This fixed cover sits under the handle of a changeover switch, shows the positions and encloses the detent. Take positions from the shaft's axis, heights from the steel bracket it is screwed to. The bracket's face runs from 13.5 mm left to 27 mm right and 31.7 mm up and down, with M3 threads at (0, 14.5) and (13, -22). The handle's hub turns at height 13. Inside go a 20.6 mm wheel, 8 mm thick, with a 13 mm hub out to the front, and an 8 mm roller with its spring, lying at 45 degrees up to the right; the spring needs an end wall 33 mm out, for 85 N.

A lock nose, 3 mm thick, reaches down from the handle almost to the bracket. It turns with it over the lower half circle, between radii 8.6 and 15, and at the bottom position alone must be able to swing out to 26.7. On the way it dips 2.5 mm into the bracket, which has a slot for it, 4 mm wide, from 9.4 to 27.4 mm below the axis. Locked, it pushes sideways with 520 N. A 60 x 33.5 x 1.2 mm printed face is glued on, from 3.5 mm below the axis to 30 mm above; it has a 35.6 mm hole round the axis. 20,000 a year.

With this many pockets, and a hand close by, it is an insulating moulding: PA6-GF30, which is stiff enough for the lock. It is 64 mm square, so it covers the bracket's face, and 12 mm deep, 1 mm short of the hub.

From behind it has a round chamber for the wheel and a barrel at 45 degrees for roller and spring, closed at 33 mm. Wheel, roller and spring go in from the back and hold each other until the bracket shuts them in.

A half ring through the front lets the nose turn, out to 15.7 mm. One slot, 4 mm wide, leads outward at the bottom, so the lock can swing only there. Its flanks run the full depth; about 80 mm² of nose bears on them, 520 / 80 = 6.5 MPa.

The rest is cored to walls of about 2.4 mm, to avoid sink marks. The face lies in a recess 1.6 mm deep.

The part in CadQuery (millimetres):

```python
"""Dial. The shaft's axis is at x = y = 0, and the bracket's face at z = 40."""

import cadquery as cq

DRAFT = 0.6  # on the mouldings' deep walls
JOURNAL = 13
THICK = 3
DIAL, DIAL_BACK, DIAL_FRONT, DIAL_INSIDE, DIAL_WALL = 64, 40, 52, 48.4, 2.4
DIAL_FACE_HALF = 30
DIAL_FACE_LOW = -3.5
DIAL_FACE_Z = 50.4
DIAL_SCREWS = [(0, 14.5), (13, -22)]
DIAL_SCREW_SEAT = 48.5
ROLLER = 8
WHEEL_R = 10.3
DETENT_WAY = 45
DETENT_END = 33
NOSE_IN = 8.6
NOSE_OUT = 15
NOSE_SLOT = 26.75
NOSE_SLOT_W = 4


def drafted(sketch, z0, z1):
    """Extrudes the sketch from z0 to z1; it narrows by the mould's draft on the way."""
    solid = cq.Workplane("XY").placeSketch(sketch).extrude(abs(z1 - z0), taper=DRAFT)
    return (solid if z1 > z0 else solid.mirror("XY")).translate((0, 0, z0))


orbit, orbit_end = NOSE_OUT + 0.7, THICK / 2 + 0.8
detent = cq.Location((0, 0, 0), (0, 0, 1), DETENT_WAY)

body = cq.Sketch().rect(DIAL, DIAL).vertices().fillet(2.5).reset()
dial = drafted(body, DIAL_BACK, DIAL_FRONT).faces(">Z").edges().fillet(0.8)

# hollow behind
inside = DIAL - 2 * DIAL_WALL
hollow = cq.Sketch().rect(inside, inside).vertices().fillet(1).reset()
dial = dial.cut(drafted(hollow, DIAL_BACK, DIAL_INSIDE))

# below the face, the front is cored to the wall's thickness
core_end = DIAL / 2 - DIAL_WALL - 0.3
cores = (
    cq.Sketch()
    .push([(s * (5 + core_end) / 2, -(8 + core_end) / 2) for s in (1, -1)])
    .rect(core_end - 5, core_end - 8)
    .reset()
    .vertices()
    .fillet(1)
    .reset()
)
dial = dial.cut(drafted(cores, DIAL_INSIDE, DIAL_FRONT - DIAL_WALL))

# a wall round the way of the lock's nose, the flanks of its slot, the detent's barrel, screw bosses
walls = (
    cq.Sketch()
    .circle(orbit + DIAL_WALL)
    .push([(0, orbit_end + DIAL_WALL + DIAL / 2)])
    .rect(2 * DIAL, DIAL, mode="s")
    .push([(0, (1 - DIAL / 2) / 2)])
    .rect(2 * 4.8, DIAL / 2 - 1)
    .push([detent * cq.Location(((DETENT_END + 4) / 2, 0, 0))])
    .rect(DETENT_END + 4, ROLLER + 2 * DIAL_WALL)
    .push([detent * cq.Location(((6 + 14.5) / 2, 5, 0))])
    .rect(14.5 - 6, 10)
    .push(DIAL_SCREWS)
    .circle(4.4)
    .reset()
    .clean()
)
dial = dial.union(drafted(walls, DIAL_FRONT - DIAL_WALL, DIAL_BACK))

# recess for the face
recess = (
    cq.Workplane("XY", origin=(0, (DIAL_FACE_LOW + DIAL_FACE_HALF) / 2, DIAL_FACE_Z))
    .rect(2 * (DIAL_FACE_HALF + 0.2), DIAL_FACE_HALF - DIAL_FACE_LOW + 0.4)
    .extrude(DIAL_FRONT - DIAL_FACE_Z)
    .edges("|Z")
    .fillet(1)
)
dial = dial.cut(recess)

for mouth in (DIAL_FRONT, DIAL_BACK):
    # the nose turns with the handle in a half ring, and can swing outward at the bottom only
    way = (
        cq.Sketch()
        .circle(orbit)
        .push([(0, orbit_end + DIAL / 2)])
        .rect(2 * DIAL, DIAL, mode="s")
        .push([(0, -NOSE_SLOT / 2)])
        .rect(NOSE_SLOT_W, NOSE_SLOT)
        .reset()
    )
    if mouth == DIAL_FRONT:  # a ring holds the wheel's hub
        way = way.circle(NOSE_IN - 0.4, mode="s").circle(JOURNAL / 2 + 0.2)
    else:  # room for wheel, roller and spring
        way = (
            way.circle(WHEEL_R + 0.4)
            .push([detent * cq.Location(((DETENT_END + 0.04) / 2, 0, 0))])
            .rect(DETENT_END + 0.04, ROLLER + 0.4)
            .reset()
        )
    dial = dial.cut(drafted(way.clean(), mouth, DIAL_INSIDE))

for radius, mouth in ((1.8, DIAL_BACK), (3, DIAL_FRONT)):
    screws = cq.Sketch().push(DIAL_SCREWS).circle(radius).reset()
    dial = dial.cut(drafted(screws, mouth, DIAL_SCREW_SEAT))

result = dial
```
